The part gives a small maze robot its grip. Distance is measured by counting wheel turns, so it must not creep round the rim.

- Rolling diameter: 48 mm.
- Wheel seat 42 mm in diameter and 8 mm wide, between 44 mm flanges, with a knurl 6 mm wide for grip.
- A 4 mm hole goes through the 1 mm thick rim, its centre 5 mm from the seat's motor-side edge. It gives access to a screw, so this part must come off by hand.
- Load: about 4 N in running, 69 N now and then.
- Motor torque up to 0.18 N·m.
- Smooth, dry indoor floor with joints up to 1 mm.
- Make 600 a year.

Grip and removal by hand both call for a soft, stretchy ring, so it is natural rubber. A simple two-part press mould is enough for 600 a year.

The bore is moulded at 41.5 mm and stretches 0.5 mm onto the seat, about 1.2 %, so it holds itself yet rolls off by hand. The section is 8 mm wide, to fill the seat, and 3.25 mm thick, so the tread stands 2 mm proud of the flanges. Its outer edges are rounded to 1.5 mm.

Stretch alone might creep under repeated starts. A moulded peg, 4.1 mm across, squeezes into the 4 mm rim hole and keys the tyre. It stands about 1 mm inside the bore, the thickness of the rim, and its end is rounded to find the hole.

The model, in CadQuery:

```python
"""Tyre. Moulded smaller than its knurled seat. Its peg keys it to the rim, so that it can't creep; it rolls off by hand to free the key hole."""

import cadquery as cq

TYRE_D, TYRE_W, TYRE_EDGE, TYRE_STRETCH = 48, 8, 1.5, 0.5
WHEEL_W = 10
SEAT_D = 42
FLANGE_W = (WHEEL_W - TYRE_W) / 2
SET_SCREW_Z = 6
PEG_D, PEG_L, PEG_EDGE = 4.1, 1.3, 0.5  # the tyre's peg, squeezed into the key hole

# Stretched on, the tread grows by 0.4 across, most of which the load squashes out again; it is drawn as moulded
tyre = (
    cq.Workplane("XY")
    .circle(TYRE_D / 2)
    .extrude(TYRE_W)
    .edges("%CIRCLE")
    .fillet(TYRE_EDGE)
    .faces(">Z")
    .workplane(origin=(0, 0, TYRE_W))
    .hole(SEAT_D - TYRE_STRETCH)
)

peg = (
    cq.Workplane("YZ", origin=(SEAT_D / 2 - PEG_L, 0, SET_SCREW_Z - FLANGE_W))
    .circle(PEG_D / 2)
    .extrude(PEG_L)
    .faces("<X")
    .edges()
    .fillet(PEG_EDGE)
)

result = tyre.union(peg)
```
